Two parallel beams of a welded robot track are tied together every 550 mm, 11 times in each track, or 660 a year. Their inner faces are 630 apart. The ties' undersides lie level with those of the beams, whose corners are rounded to 16. The load on one beam reaches 66 kN and stands 15 inside its centreline, so it tries to roll the beam inward; assume that one tie holds this alone.

The ties also carry what lies in the channel, all on M6 screws from above. From the track's centreline and the tie's own middle, these are floor sheets at ±255 and ±25 along the track, chain guides at 61 and -201, a cable duct at -45, and the chain's end at -135 and -5, 25 along the track.

Rolling the beam takes 66 x 0.015 = 1 kN m. A 100 mm square tube with 6 mm walls sees about 16 MPa from that at its welded ends, and its flat top, 76 wide between the corners, has room for screws 25 either side of the middle. I saw it from S355 to 630, square at both ends. Its bottom wall meets the beams where their corners curve away, and stands 3.5 off them at its inner face and 16 at its outer. That gap must be filled with a groove weld, because the 16 MPa counts on all four walls.

The 6 mm wall gives an M6 screw one diameter of thread, so no nuts are needed inside a closed tube. Every tie gets all nine holes, though no place uses them all. With 11 in a frame, one pattern means that any tie suits any place, but only one way round: turned end for end, its guide, duct and chain holes land on the wrong side. The vent hole, 60 from one end, marks the end that goes to the beam on the plus side. The holes are tapped after welding, and a 6 mm vent underneath lets the air out during welding and stress relief.

The model, in CadQuery:

```python
"""Cross member."""

import cadquery as cq

BEAM_X = 390
BEAM_W = 150
MEMBER_WALL = 6
BEAM_IN = BEAM_X - BEAM_W / 2
CROSS_L = 2 * BEAM_IN
MEMBER = 100
VENT_D, VENT_AT = 6, 60
FLOOR_SCREW_X = 255
FLOOR_SCREW_OFF = 25
CHAIN_X = -70
CHAIN_SCREWS = 130
GUIDE_GAP = 220
GUIDE_SCREW = 21
DUCT_X = -45
SIDES = (-1, 1)


def grid(dx, dy, at=(0, 0)):
    """The corners of a rectangle; a pair if one side is 0."""
    return sorted({(at[0] + i * dx / 2, at[1] + j * dy / 2) for i in SIDES for j in SIDES})


def row(count, pitch):
    return [(k - (count - 1) / 2) * pitch for k in range(count)]


GUIDE_HOLES_X = row(2, GUIDE_GAP + 2 * GUIDE_SCREW)
MEMBER_HOLES = [*grid(2 * FLOOR_SCREW_X, 2 * FLOOR_SCREW_OFF), *((CHAIN_X + x, 0) for x in GUIDE_HOLES_X), (DUCT_X, 0), *grid(CHAIN_SCREWS, 0, (CHAIN_X, FLOOR_SCREW_OFF))]


def hollow_section(length, w, h, wall):
    """Cold-formed tube: outside corners of two walls."""
    bore = cq.Workplane("XY").box(length, w - 2 * wall, h - 2 * wall).edges("|X").fillet(wall)
    return cq.Workplane("XY").box(length, w, h).edges("|X").fillet(2 * wall).cut(bore)


member_holes = cq.Workplane("XY").pushPoints(MEMBER_HOLES).circle(6 / 2).extrude(MEMBER / 2)
vent = cq.Workplane("XY").center(CROSS_L / 2 - VENT_AT, 0).circle(VENT_D / 2).extrude(-MEMBER / 2)

member = hollow_section(CROSS_L, MEMBER, MEMBER, MEMBER_WALL).cut(member_holes).cut(vent)

result = member
```
